Inside a robot's joint drive, greased gears and an electric motor with a 0.5 mm air gap share one housing; a wall is needed between them that also holds the motor shaft's front bearing. From the back of the ring gear (z = 0, motor side positive), the housing's bore is 55.04 mm, the windings begin at 1.5 mm, and the sealed bearing, 21 mm outside and 5 wide, starts at 1.6 mm behind a disc spring that needs 0.6 mm of room and presses with 15 N. A 12 mm shaft passes through at up to 8400 rpm, and its rotor disc begins at 7.6 mm, inside a spinning ring of 37 mm bore. Magnet pull can load the bearing with up to 50 N, and the yearly need is 7,200.

Length is what's short here, so the wall is only 1 mm thick and stays 0.5 mm clear of the windings. The load is small, and turned 6061-T6 carries it easily.

The bearing's seat goes into a hub 26 mm across that reaches back inside the spinning ring, where there is room. The hub ends at 6.6 mm, 1 mm before the rotor disc. Its seat is 21.02 mm, a sliding fit, because the spring has to push the bearing's outer ring rearward. A lip with a 15 mm hole backs the spring and clears the shaft.

The rim is 55 mm, a slip fit for retaining compound. Rim and seat are turned in one chucking: any error between them would move the rotor in its 0.5 mm gap. The part is then held by its hub and faced, since jaws on so thin a rim would bend it.

The model, in OpenSCAD:

```openscad
// Small bearing shield. z = 0 is the module's output face and the motor lies toward -z; the ring gear's back, the brief's datum, is at z = -23.5.

$fn = 96;

SLIP = 0.04;  // play of a pilot
LEAD = 0.4;  // lead-in chamfer
LIP = 1.5;
CARRIER_PLATE = 2;
PLANET_ROOM = 1;  // the room beside both stages' planets, all together
BALL_WIDTH = 5;
SPRING_ROOM = 0.6;

// The levels are depths under the output face.
cross_width = 8;  // crossed roller bearing
cross_at = 4;
faces = [5, 2];  // width of the slow and of the fast stage
shield_wall = 1;
stator = 56;
ball = [12, 21];  // rotor bearing: bore, outside

gear_at = cross_at + cross_width;
ring_at = gear_at + CARRIER_PLATE;
shield_at = ring_at + faces[0] + faces[1] + LIP + PLANET_ROOM;
front_ball_at = shield_at + 1 + SPRING_ROOM;
shield = stator - 1;
rim_chamfer = 0.2;

// Parts the greased gear room from the motor. The front rotor bearing slides in it, with a spring before its outer ring.
module shield_profile() {
    top = -shield_at;
    hub = ball[1] + 5;
    end = -front_ball_at - BALL_WIDTH;
    seat = ball[1] + SLIP / 2;
    bore = ball[1] - 6;
    spring_floor = SPRING_ROOM - front_ball_at;

    polygon([
        [bore / 2, top],
        [shield / 2 - rim_chamfer, top],
        [shield / 2, top - rim_chamfer],
        [shield / 2, top - shield_wall],
        [hub / 2, top - shield_wall],
        [hub / 2, end + LEAD],
        [hub / 2 - LEAD, end],
        [seat / 2 + LEAD, end],
        [seat / 2, end + LEAD],
        [seat / 2, spring_floor],
        [bore / 2, spring_floor]
    ]);
}

rotate_extrude() shield_profile();
```
